Design the wheel that drives a toy's legs. It must let go when a child holds them. The datum is the plane from which its clutch teeth rise; the wheel lies on the minus side.

- Driven by a nylon pinion: 10 teeth, module 0.5, 20°, profile shift +0.35, 10.5 mm away. The wheel turns once for 3.2 turns of the pinion.
- When out of mesh, the pinion's end stands at -3.2 mm.
- Runs loose on a 5.4 mm acetal sleeve.
- Mating clutch half: 15 face teeth, 0.6 mm high, with 45° flanks, between radii 3.4 and 5 mm.
- A spring, 7 mm outside and 5.8 mm inside, presses at -4 mm with 5.4 N, rising to 6.3 N as the clutch rides over.
- Carries 13 mN·m in normal use and slips near 37 mN·m.
- Greased; 200,000 a year.

The ratio asks for 32 teeth. A profile shift of -0.35 matches the pinion's and keeps the 10.5 mm centre distance.

The toothed rim may not reach -3.2 mm, or the disengaged pinion would still touch it. I make it 2.5 mm wide, which leaves 0.7 mm. A hub 7.8 mm across carries on for another 1.5 mm to the spring's plane, and its face covers the whole 7 mm coil.

The clutch teeth are moulded on the other face, 15 of them, 0.6 mm high, to fit their mate. On 45° flanks, 6.3 N at a mean radius of 4.2 mm slips near 37 mN·m once friction is counted. The gear teeth then carry 37 / 8 = 4.6 N.

The bore is 5.55 mm, so the wheel can turn and slide back on its sleeve. Acetal suits both the sliding and the repeated slipping, and one moulding replaces a gear and a clutch plate.

The part in CadQuery (millimetres):

```python
"""Walk gear. Z = 0 is the rim's face toward the spring; the brief's datum, from which the clutch teeth rise, is at Z = 2.5."""

import math
import cadquery as cq

RIB_DRAFT = 0.6
LEAD = 0.3
SHAFT = 2
BEARING = 2.15
MODULE = 0.5
BACKLASH = 0.05
FACE = 2.5
PROFILE_SHIFT = 0.35
Z_OUTPUT = 32


def polar(start, length, angle):
    return start[0] + length * math.cos(math.radians(angle)), start[1] + length * math.sin(math.radians(angle))


SHORT_HUB = 1.5
RATCHET_TEETH = 15
RATCHET_H = 0.6
RATCHET_R = (3.4, 5)
WALK_SLEEVE = 5.4


def teeth(count, shift):
    """Involute teeth, 20 degrees; one is centred on the X axis."""
    pressure = math.radians(20)
    pitch = MODULE * count / 2
    base, root, tip = pitch * math.cos(pressure), pitch + MODULE * (shift - 1.25), pitch + MODULE * (shift + (0.9 if count < 17 else 1))
    thick = MODULE * (math.pi / 2 + 2 * shift * math.tan(pressure)) - BACKLASH
    involute = lambda a: math.tan(a) - a
    half = lambda r: math.degrees(thick / pitch / 2 + involute(pressure) - involute(math.acos(min(base / r, 1))))
    start = max(base, root)
    radii = (start, 0.6 * start + 0.4 * tip, tip)
    outline = cq.Workplane("XY").moveTo(*polar((0, 0), start, -half(start)))
    for k in range(count):
        middle = 360 * k / count
        up, down = ([polar((0, 0), r, middle + way * half(r)) for r in radii[::-way]] for way in (-1, 1))
        outline = outline.threePointArc(up[1], up[2]).lineTo(*down[0]).threePointArc(down[1], down[2])
        following = middle + 360 / count - half(start)
        if start - root > 0.02:
            outline = outline.lineTo(*polar((0, 0), root, middle + half(start))).lineTo(*polar((0, 0), root, following))
        if k < count - 1:
            outline = outline.lineTo(*polar((0, 0), start, following))
    return outline.close()


def ratchet_tooth(base):
    """A face tooth with flanks of about 45 degrees."""
    step = 180 / RATCHET_TEETH
    ring = cq.Workplane("XY", origin=(0, 0, base)).circle(RATCHET_R[1]).circle(RATCHET_R[0]).extrude(RATCHET_H)
    flanks = [(2 - step, 0), (-2, RATCHET_H), (2, RATCHET_H), (step - 2, 0)]
    sections = [
        cq.Wire.makePolygon([cq.Vector(r, r * math.tan(math.radians(a)), base + z) for a, z in flanks], close=True)
        for r in (RATCHET_R[0] - 1, RATCHET_R[1] + 0.5)
    ]
    return ring.intersect(cq.Workplane(obj=cq.Solid.makeLoft(sections, True)))


sleeve_d = WALK_SLEEVE
hub_r = sleeve_d / 2 + 1.2
hub_end_r = hub_r - SHORT_HUB * math.tan(math.radians(RIB_DRAFT))
bore_d = sleeve_d + BEARING - SHAFT

hub = (
    cq.Workplane("XZ")
    .polyline([(0, 0), (hub_r, 0), (hub_end_r, -SHORT_HUB), (0, -SHORT_HUB)])
    .close()
    .revolve(360, (0, 0), (0, 1))
)

gear = (
    teeth(Z_OUTPUT, -PROFILE_SHIFT)
    .extrude(FACE)
    .union(hub)
    .faces(">Z")
    .workplane(origin=(0, 0, FACE))
    .cskHole(bore_d, bore_d + 2 * LEAD, 90)
)

tooth = ratchet_tooth(FACE)
for k in range(RATCHET_TEETH):
    gear = gear.union(tooth.rotate((0, 0, 0), (0, 0, 1), 360 * k / RATCHET_TEETH))

result = gear
```
